Design the fitting that joins a small hand-turned vent plug to a vacuum pump's steel casing. Measured from the casing's seat, a flat 21 mm spot face, the casing has a G1/8 thread 10 mm deep with a 4.2 mm bore beyond, and a recess 15.2 mm across and 1.5 mm deep holding a 10 × 2 O-ring. The plug has an M5 × 0.8 thread 12 mm long, a 9 mm head with a 5 × 1 O-ring beneath it, and a cross hole 1.5 mm under the head that must take in air as soon as the head lifts. The fitting holds high vacuum against the atmosphere and is removed with a spanner. The yearly need is 400.

I turn this from 17 mm hexagon bar in 304L, so the spanner flats come with the stock. The hexagon covers the 15.2 mm O-ring recess, and its 19.6 mm corners still turn inside the 21 mm spot face. It is 5 mm thick, with its outer corners chamfered.

Below it the G1/8 thread is 8 mm long. That stops short of the 10 mm hole's end, so the hexagon seats and the O-ring is fully squeezed.

An M5 thread runs right through. On top, a recess 7.7 mm across and 0.8 mm deep takes the plug's 1 mm O-ring at 20% squeeze, and the 9 mm head closes on the land round it. The first 2 mm of the bore are opened to 5.3 mm. The plug's cross hole lies in that clearance, so air reaches it once the seal lifts.

The model, in OpenSCAD:

```openscad
// Vent adapter.

$fn = 96;

EDGE = 0.5;
VENT_THREAD = 9.73;
VENT_THREAD_L = 8;
VENT_THREAD_CHAMFER = 0.7;
VENT_AF = 17;
VENT_HEX_T = 5;
PLUG_THREAD = 5;
PLUG_RUN_OUT = 2;
PLUG_GLAND_D = 7.7;
PLUG_GLAND = 0.8;
CLEAR = 5.3;  // clearance hole for the plug's thread
eps = 0.01;

// Hexagon with its top corners turned off at 30 degrees.
module hex_head() {
    intersection() {
        linear_extrude(VENT_HEX_T)
            circle(d = VENT_AF / cos(30), $fn = 6);
        cylinder(h = VENT_HEX_T,
                 r1 = VENT_AF / 2 + VENT_HEX_T * tan(60),
                 r2 = (VENT_AF - EDGE) / 2);
    }
}

// Threaded end, chamfered at its tip.
module vent_thread() {
    rotate_extrude()
        polygon([
            [0, -VENT_THREAD_L],
            [VENT_THREAD / 2 - VENT_THREAD_CHAMFER, -VENT_THREAD_L],
            [VENT_THREAD / 2, -VENT_THREAD_L + VENT_THREAD_CHAMFER],
            [VENT_THREAD / 2, eps],
            [0, eps]
        ]);
}

// Hole from the top of the hexagon down to a depth.
module top_hole(d, depth) {
    translate([0, 0, VENT_HEX_T - depth])
        cylinder(h = depth + eps, d = d);
}

difference() {
    union() {
        hex_head();
        vent_thread();
    }
    top_hole(PLUG_THREAD, VENT_HEX_T + VENT_THREAD_L + eps);
    top_hole(PLUG_GLAND_D, PLUG_GLAND);
    top_hole(CLEAR, PLUG_RUN_OUT);
}
```
